- Measuring chamber of a hand pump for acids and solvents: 10 mL must be right within 0.06 mL. Heights are from its lower face.
- Piston: a PTFE lip of 12.14 mm free diameter, to run in a 12 mm bore. The lip sweeps from 8.5 to 99.7 mm, and up to 1 mm further after correction. It is drawn out at the top for cleaning and pushed back in.
- Below: a flat PTFE ring, 22 mm outside and 16.5 inside, round a 13 × 1.5 O-ring.
- A like ring presses down at 3.5 mm, under a guard.
- The guard's bore is 17 mm, up to 106 mm. Its wall moves about 0.6 mm sideways under the user's hand and must not touch this part.
- Pressure 2 bar; steam at 121 °C, with the piston out.
- 20,000 a year.

Accuracy decides the material. A bore error of 0.01 mm changes the volume by 2 × 0.01 / 12 = 0.17 %, and only 0.6 % is allowed. Borosilicate glass can be honed true, resists the solvents and nearly all acids, and hardly grows in steam. Hydrofluoric acid eats it away, so the pump must be marked as unfit for that acid. A moulded bore would need draft, so its volume per millimetre would change along the stroke.

- A tube's end is upset into a flange on a glass lathe and annealed. The foot is then ground flat for the seal, and the bore honed.
- The wall is 1.5 mm. At 2 bar it sees 0.2 × 6 / 1.5 = 0.8 MPa, against about 7 MPa usually allowed. The 15 mm outside leaves 1 mm to the guard, more than its 0.6 mm of movement.
- The flange is 22 × 3.5 mm, clamped between the soft rings. Its edges are rounded by 0.8 mm and its root by 1 mm, since glass cracks from sharp corners.
- At 105 mm long, it keeps the lip at least 2 mm below the lead-in. That opens to 13 mm, so the lip enters without being cut.

CAD program (OpenSCAD, mm):

```openscad
// Cylinder. Glass, with a flange at its foot and a lead-in for the piston.

$fn = 96;

BORE = 12;
GLASS_D = 15;
GLASS_L = 105;
FLANGE_D = 22;
FLANGE_H = 3.5;

EDGE_R = 0.8;  // rounding of the flange's rim
ROOT_R = 1;    // fillet between flange and glass
LEAD_W = 0.5;
LEAD_H = 2;

// Points of an arc about c, from angle a0 to a1
function arc(c, r, a0, a1, steps = 24) =
    [for (i = [0:steps]) let (a = a0 + (a1 - a0) * i / steps) c + r * [cos(a), sin(a)]];

rotate_extrude()
    polygon(concat(
        [[BORE / 2, 0]],
        arc([FLANGE_D / 2 - EDGE_R, EDGE_R], EDGE_R, -90, 0),
        arc([FLANGE_D / 2 - EDGE_R, FLANGE_H - EDGE_R], EDGE_R, 0, 90),
        arc([GLASS_D / 2 + ROOT_R, FLANGE_H + ROOT_R], ROOT_R, 270, 180),
        [
            [GLASS_D / 2, GLASS_L],
            [BORE / 2 + LEAD_W, GLASS_L],
            [BORE / 2, GLASS_L - LEAD_H]
        ]
    ));
```
